Two upright steel tubes, joined by a thin back plate, form a column that is open in front. When the machine slews, twist pushes the tubes in opposite directions, fore and aft. This part ties them at three heights so that the section keeps its shape.

Measure from the back plate's inner face, forward. The tubes' facing sides are 190 mm apart and run from behind the back plate to well past the front of this part. A lifting nut and its yoke travel the full height in front, and come back to 138 mm from the back plate. Nothing may touch them.

Take 10 kN on each tube, in opposite directions, as if one tie carried it all. Everything around it is weldable steel. The space is closed and dry. 180 a year.

A flat plate welded on three sides does this with no joint to work loose. It is laser-cut from 6 mm S235, 190 mm wide to fill the gap between the tubes.

Depth gives it strength, because the opposed forces bend it in its own plane. It therefore goes forward as far as the moving yoke allows: 131 mm deep, with 7 mm left clear. At each tube the moment is 10 kN × 95 mm = 950 N·m. The section modulus is 6 × 131² / 6 = 17,200 mm³, so the stress is 55 MPa.

The plate has no holes or bends. It is a plain rectangle, so it can go in either way up.

The model, in CadQuery:

```python
"""Column rib. Its front edge is on y = 0, and +Y runs back to the back plate's inner face at y = 131."""

import cadquery as cq

COLUMN_W = 390
POST_W = 100
POST_D = 250
POST_R = 10
POST_Y = 20
CHANNEL = COLUMN_W - 2 * POST_W
BACK = POST_Y + POST_D / 2
BACK_T = 4
RIB_T = 6
RIB_FRONT = 0

BACK_PLATE_Y = BACK - POST_R


def make_column_rib():
    depth = BACK_PLATE_Y - BACK_T - RIB_FRONT
    return cq.Workplane("XY", origin=(0, RIB_FRONT, 0)).box(
        CHANNEL, depth, RIB_T, centered=(True, False, False)
    )


result = make_column_rib()
```
